The body is the fixed frame of a hand-held claw, used indoors; 30 are needed a year. Measured from the plane of its four link pins, which lie 23.3 mm off the axis at 90° to each other, a 15 mm square bar, its corners cut by 1 mm, slides through it and the bar's 32 mm hub must land 39.7 mm forward, with up to 125 N. At each pin two 6 mm journals butt between links 8.4 mm apart, and one pair of links may pull or push 150 N at 29° to the axis. A grip joins 9.4 mm behind the pins: flange 59 mm across, four M3 screws at 23 mm radius on the diagonals, and a 22 mm square spigot 1.6 mm high with 45° flanks. Also on the diagonals, 3 mm forward and 16 mm off the axis, M2.5 inserts of 3.5 x 4 mm carry rubber bands that pull 32 N together.

I print it in PLA with the flange down, so the guide stands upright and its walls need no support. The bore is 15.5 mm square, 0.25 mm clear a side. The grip's spigot enters a funnel with 45° flanks, which carries itself while printing.

The column is 32 mm across, to match the hub, and ends at 39.7 mm as the stop. The insert holes go 4.8 mm into it towards the bore's corners. Cutting those corners by 1 mm leaves almost 1 mm of wall; sharp corners would leave about 0.2 mm.

The lugs are 8 mm thick, 0.2 mm clear of each link, with 6.3 mm holes drilled after printing. Their pull runs across the layers, so I check it: 150 N on some 57 mm² beside the hole is under 3 MPa. They end flush with the flange's rim. The flange is 3.4 mm thick, with the screw heads sunk 1.2 mm.

CAD program (CadQuery, mm):

```python
"""Body."""

import math

import cadquery as cq

FINGERS = 4
QUARTERS = [k * 360 / FINGERS for k in range(FINGERS)]
DIAGONALS = [angle + 180 / FINGERS for angle in QUARTERS]
EDGE = 0.5  # broken edges and lead-ins
CLEAR_HOLE = 3.4  # ISO 273, medium
PIN_R = 23.3  # the pins on body and hub
HUB_Z = 44.5
BAR = 8
JOURNAL_D, JOURNAL_HOLE = 6, 6.3  # the links' journals butt inside finger and lug, so a tight screw leaves them free
JOURNAL_LEAD = 0.3  # on journals and on every pivot's hole
ANCHOR = (PIN_R, 0)
PLUNGER = 15
PLUNGER_EDGE = 1
SLIDE_PLAY = 0.25  # each side
BORE = PLUNGER + 2 * SLIDE_PLAY
SOCKET_PLAY = 0.15
HUB_T = 9
COLUMN_D = 32
HUB_BACK = HUB_Z - HUB_T / 2
OVERTRAVEL = JOURNAL_HOLE - JOURNAL_D  # the tips touch, the links' play is taken up, and the hub lands on the column
COLUMN_END = HUB_BACK - OVERTRAVEL
FLANGE_D, FLANGE_FACE = 59, -6
BODY_FLANGE_T = 3.4
SEAM = FLANGE_FACE - BODY_FLANGE_T
FLANGE_ROUND, COLUMN_BLEND = 1, 1.5
LUG_FRONT, LUG_CORNER = 6, 5.5
BOLT_R, HEAD_SEAT_D, HEAD_SEAT_DEPTH = 23, 6, 1.2
SPIGOT_BASE = 22
BODY_POST_Z = 3
POST_INSERT_D = 3.5
POST_HOLE_DEPTH = 4.8


def radial(angle, z, radius):
    """A place on the side of the column: Z outward, X toward the tips."""
    x, y = math.cos(math.radians(angle)), math.sin(math.radians(angle))
    return cq.Plane(origin=(radius * x, radius * y, z), xDir=(0, 0, 1), normal=(x, y, 0))


# flange and column
flange = cq.Workplane("XY", origin=(0, 0, SEAM)).circle(FLANGE_D / 2).extrude(BODY_FLANGE_T)
column = cq.Workplane("XY", origin=(0, 0, FLANGE_FACE)).circle(COLUMN_D / 2).extrude(COLUMN_END - FLANGE_FACE)
body = (
    flange.union(column)
    .edges("%CIRCLE")
    .edges(cq.selectors.RadiusNthSelector(0))
    .edges("<Z")
    .fillet(COLUMN_BLEND)
    .faces(">Z")
    .edges()
    .chamfer(EDGE)
)

# lugs for the links
lug = (
    cq.Workplane("XZ", origin=(0, BAR / 2, 0))
    .moveTo(0, FLANGE_FACE)
    .rect(FLANGE_D / 2 + EDGE, LUG_FRONT - FLANGE_FACE, centered=False)
    .moveTo(*ANCHOR)
    .circle(JOURNAL_HOLE / 2)
    .extrude(BAR)
    .edges("%CIRCLE")
    .chamfer(JOURNAL_LEAD)
    .edges(">X and >Z")
    .fillet(LUG_CORNER)
)
for angle in QUARTERS:
    body = body.union(lug.rotate((0, 0, 0), (0, 0, 1), angle))

# the lugs end flush with the flange's rim, which is rounded between them
body = (
    body.intersect(cq.Workplane("XY").cylinder(2 * HUB_Z, FLANGE_D / 2), clean=True)
    .edges("%CIRCLE")
    .edges(cq.selectors.RadiusNthSelector(-1))
    .edges(">Z")
    .fillet(FLANGE_ROUND)
)

# square guide for the plunger, with a funnel for the grip's spigot
guide = (
    cq.Workplane("XY", origin=(0, 0, SEAM))
    .rect(BORE, BORE)
    .extrude(COLUMN_END - SEAM)
    .edges("|Z")
    .chamfer(PLUNGER_EDGE)
)
body = body.cut(guide).faces(">Z").edges("%LINE").chamfer(EDGE)
funnel = SPIGOT_BASE + 2 * SOCKET_PLAY
body = body.cut(
    cq.Workplane("XY", origin=(0, 0, SEAM))
    .rect(funnel, funnel)
    .extrude((funnel - BORE) / 2 + PLUNGER_EDGE, taper=45)
)

# flange screws and band posts
body = (
    body.copyWorkplane(cq.Workplane("XY", origin=(0, 0, FLANGE_FACE)))
    .polarArray(BOLT_R, DIAGONALS[0], 360, FINGERS)
    .cboreHole(CLEAR_HOLE, HEAD_SEAT_D, HEAD_SEAT_DEPTH, BODY_FLANGE_T)
)
for angle in DIAGONALS:
    post_hole = (
        cq.Workplane(radial(angle, BODY_POST_Z, COLUMN_D / 2))
        .circle(POST_INSERT_D / 2)
        .extrude(-POST_HOLE_DEPTH)
    )
    body = body.cut(post_hole)

result = body
```
